On each side of an unpowered shoulder-support harness, this part joins a ball carriage on a sideways rail to the pivot about which the arm rises outward.

Datum: centre of the carriage's top face; x outboard, y up; mm.
- Carriage: 27 wide, M3 threads 3.5 deep at (±10, ±10), for M3 × 10 screws.
- Pivot stud at (71, 26): shank 10 in diameter and 6.7 long under an 18 collar, drawn tight from the carriage side by an M5 screw and a 15 washer.
- A 5 mm pin on the swinging hub, 12 from the pivot, reaches 3.9 into this part. It must be stopped at 0° (outboard) and at 90° (up).
- Load about the x axis: 8 N·m in use, 40 N·m when an unworn arm unit hits its stop.
- One part to serve left and right; 1,000 a year.

One part for both sides means a flat plate that works either way up, so every feature goes straight through. It is milled from 7075-T6 bar.

The stud sets the thickness: 7 mm is 0.3 mm more than its shank, so the washer clamps the plate. The M3 × 10 screws then reach 3 mm into the carriage.

A tapered arm runs from a 30 mm square on the carriage to a 17 mm radius eye. The stop is a curved slot 5.6 mm wide, whose ends meet the pin at 0° and 90°; 2.2 mm of metal stays outside it.

Four 10 mm holes save weight. Beside the tightest, two strips remain with their middles 17 mm apart. The 40 N·m blow puts about 2.3 kN on each and bends the narrower one to some 230 MPa. That is too near the yield of 6061, but about half that of 7075.

The model, in FreeCAD:

```python
"""Carriage plate. z = 0 is the middle of its thickness, 3.5 mm above the carriage's top face."""

import math
import FreeCAD as App
import Part
from FreeCAD import Vector

SHOULDER_Z = 428
ABDUCTION_RANGE = 90
CLEAR = {2.5: 2.9, 3: 3.4, 4: 4.5, 5: 5.5}  # ISO 273, medium
RAIL_Z = 402
CARRIAGE_SCREWS = [Vector(u, w, 0) for u in (-10, 10) for w in (-10, 10)]
CARRIAGE_PLATE_T, CARRIAGE_PLATE_W, PIVOT, PIVOT_R = 7, 30, Vector(71, SHOULDER_Z - RAIL_Z, 0), 17
PIVOT_D = 10
PEG_D = 5
PEG_R = 12


def sin(angle):
    return math.sin(math.radians(angle))


def cos(angle):
    return math.cos(math.radians(angle))


def polar(radius, angle, about):
    return about + Vector(radius * cos(angle), radius * sin(angle), 0)


def lever(a, radius_a, b, radius_b):
    """Two circles and the tangents between them."""
    heading = math.degrees(math.atan2(b.y - a.y, b.x - a.x))
    spread = math.degrees(math.acos((radius_a - radius_b) / (b - a).Length))
    a1, a2, b1, b2 = [polar(r, heading + s * spread, c) for c, r in ((a, radius_a), (b, radius_b)) for s in (1, -1)]
    return Part.Face(Part.Wire([
        Part.Arc(a1, polar(-radius_a, heading, a), a2).toShape(),
        Part.LineSegment(a2, b2).toShape(),
        Part.Arc(b2, polar(radius_b, heading, b), b1).toShape(),
        Part.LineSegment(b1, a1).toShape(),
    ]))


def arc_slot(centre, radius, start, end, width):
    inner, outer, middle = radius - width / 2, radius + width / 2, (start + end) / 2
    start_tip = polar(width / 2, start - 90, polar(radius, start, centre))
    end_tip = polar(width / 2, end + 90, polar(radius, end, centre))
    in1, in2 = polar(inner, start, centre), polar(inner, end, centre)
    out1, out2 = polar(outer, start, centre), polar(outer, end, centre)
    return Part.Face(Part.Wire([
        Part.Arc(in1, polar(inner, middle, centre), in2).toShape(),
        Part.Arc(in2, end_tip, out2).toShape(),
        Part.Arc(out2, polar(outer, middle, centre), out1).toShape(),
        Part.Arc(out1, start_tip, in1).toShape(),
    ]))


def slab(face):
    """The face through the thickness of the plate."""
    solid = face.extrude(Vector(0, 0, CARRIAGE_PLATE_T))
    solid.translate(Vector(0, 0, -CARRIAGE_PLATE_T / 2))
    return solid


CARRIAGE_PLATE_HOLES = [
    ("carriage screws", CLEAR[3], CARRIAGE_SCREWS),
    ("lightening holes", 10, [PIVOT * share for share in (0.0, 0.35, 0.55, 0.75)]),
    ("pivot", PIVOT_D, [PIVOT]),
]

slack = math.degrees(0.3 / PEG_R)  # the slot is 0.6 wider than its pin, and ends on it
half = CARRIAGE_PLATE_W / 2
bottom = Vector(0, 0, -CARRIAGE_PLATE_T / 2)

plate = Part.makeBox(CARRIAGE_PLATE_W, CARRIAGE_PLATE_W, CARRIAGE_PLATE_T, Vector(-half, -half, 0) + bottom)
plate = plate.fuse(slab(lever(Vector(0, 2, 0), 10, PIVOT, PIVOT_R))).removeSplitter()

# the square's three free corners, and the two where the lever leaves it
corners = [e for e in plate.Edges if e.BoundBox.ZLength > CARRIAGE_PLATE_T / 2 and e.CenterOfMass.x < half + 0.1]
plate = plate.makeFillet(5, corners)

cutters = [slab(arc_slot(PIVOT, PEG_R, slack, ABDUCTION_RANGE - slack, PEG_D + 0.6))]
for name, d, spots in CARRIAGE_PLATE_HOLES:
    cutters += [Part.makeCylinder(d / 2, CARRIAGE_PLATE_T, spot + bottom) for spot in spots]

result = plate.cut(cutters)
Part.show(result)
```
